The shaft carries torque from a reducer to a track sprocket: 129 N m rated, 270 peak, both ways, at 50 rpm. Datum is the reducer's outer face, outward positive. Inward is its hollow output, bore 25, 103 deep, with an 8 mm keyway. A spherical roller bearing, 30 x 62 x 25, fills 81 to 106; its inner ring is 38 outside. It alone must locate the shaft endways, and the reducer needs 2 mm of float. Next come a seal sleeve from 106 to 119 and the sprocket's hub from 119 to 188, both bored 30.02; the hub has an 8 mm keyway. An M10 screw and washer clamp hub and sleeve against the bearing. The track pulls sideways with up to 8.1 kN at 139. The housing round the shaft is bored 54. Outboard of the seal it's wet. 60 a year.

The sprocket overhangs the bearing's middle by 45.5 mm, so the shaft bends most there: 8,100 × 45.5 / 2,651 mm³ = 139 MPa, reversing each turn, plus 51 MPa of torsion at peak. That calls for 42CrMo4.

It is turned from bar, 277 mm long. The inner end is 25 mm and reaches 90 into the reducer. A 36 mm collar from 4 to 81 gives the bearing its shoulder. The collar's R2 fillet starts 2 mm off the reducer, which leaves the float. The R1 fillet at the bearing spreads the stress at the step.

The bearing seat is ground to 30.01 for a press fit, the hub's to 29.98 so that hub and sleeve slide on. The shaft stops at 187, 1 mm inside the hub, so the washer clamps the hub and not the shaft. Keyseats 80 and 63 mm long, cut in one set-up, keep pressure on the keys near 110 MPa at peak.

The model, in build123d:

```python
"""Drive shaft."""

import math
from build123d import *

BEARING = {6204: (20, 28.6, 47, 14), 22206: (30, 38, 62, 25), 6005: (25, 32, 47, 12)}  # bore, inner ring, outside, width
POINT = math.tan(math.radians(31))  # slope of a 118 degree drill point
MOTOR_PLATE_X = 321
MOTOR_PLATE_T = 12
SHAFT_D, SHAFT_COLLAR, SHAFT_IN, KEY_W, KEY_H, KEY_DEEP = 25, 36, 90, 8, 7, 4  # DIN 6885 keys 8 x 7
DRIVE_JOURNAL_D = 30.01
HUB_SEAT_D = 29.98
JOURNAL_FILLET, COLLAR_FILLET = 1, 2  # at the drive shaft's shoulders
KEY_L = 80
HUB_KEY_L = 63
END_THREAD = 22
END_HOLE = 27
SHAFT_FLOAT = 2  # the outer bearing alone locates the shaft, which floats in the reducer
CARRIER_L = 104
CARRIER_X = MOTOR_PLATE_X + MOTOR_PLATE_T
SLEEVE_X = CARRIER_X + CARRIER_L - 10
DRIVE_BEARING_X = SLEEVE_X - BEARING[22206][3]
SLEEVE_L = 13
HUB_X = SLEEVE_X + SLEEVE_L
HUB_L = HUB_KEY_L + 6
SHAFT_SHOULDER, SHAFT_END = DRIVE_BEARING_X - MOTOR_PLATE_X, HUB_X + HUB_L - 1 - MOTOR_PLATE_X
KEYSEATS = ((-SHAFT_IN / 2, KEY_L, SHAFT_D), (SHAFT_END - HUB_KEY_L / 2 - 3, HUB_KEY_L, HUB_SEAT_D))  # middle, length, shaft


def outline(points, plane=Plane.XY):
    """A closed outline; a third number rounds that corner."""
    area = sum(a[0] * b[1] - b[0] * a[1] for a, b in zip(points, points[1:] + points[:1]))
    with BuildSketch() as sketch:
        Polygon(*[p[:2] for p in points[:: 1 if area > 0 else -1]], align=None)
        for p in points:
            if len(p) > 2 and p[2]:
                fillet(sketch.vertices().sort_by_distance((p[0], p[1], 0))[0], p[2])
    return plane * sketch.sketch


def turned(points):
    """A piece of revolution about z, from (radius, z) points."""
    with BuildPart() as part:
        revolve(outline(points, Plane.XZ), Axis.Z)
    return part.part


def tapped(d, pitch, thread, depth):
    """The room of a blind tapped hole: the thread at its major diameter, then the core hole."""
    r = (d - pitch) / 2
    return turned([(0, 0), (d / 2, 0), (d / 2, -thread), (r, -thread), (r, -depth), (0, -depth - POINT * r)])


def key_shape(z, length, d):
    """A key's outline on the floor of its seat in the drive shaft."""
    with BuildSketch() as sketch:
        SlotOverall(length, KEY_W, rotation=90)
    return Plane((d / 2 - KEY_DEEP, 0, z), x_dir=(0, 1, 0), z_dir=(1, 0, 0)) * sketch.sketch


r, c, journal, seat = SHAFT_D / 2, SHAFT_COLLAR / 2, DRIVE_JOURNAL_D / 2, HUB_SEAT_D / 2
collar, step = SHAFT_FLOAT + COLLAR_FILLET, SLEEVE_X - MOTOR_PLATE_X
with BuildPart() as part:
    add(turned([(0, -SHAFT_IN), (r - 1, -SHAFT_IN), (r, 1 - SHAFT_IN), (r, collar, COLLAR_FILLET), (c, collar), (c, SHAFT_SHOULDER), (journal, SHAFT_SHOULDER, JOURNAL_FILLET), (journal, step),
                (seat, step), (seat, SHAFT_END - 1), (seat - 1, SHAFT_END), (0, SHAFT_END)]))
    with Locations((0, 0, SHAFT_END)):
        add(tapped(10, 1.5, END_THREAD, END_HOLE), mode=Mode.SUBTRACT)
    for keyseat in KEYSEATS:
        extrude(key_shape(*keyseat), KEY_H, mode=Mode.SUBTRACT)

result = part.part
```
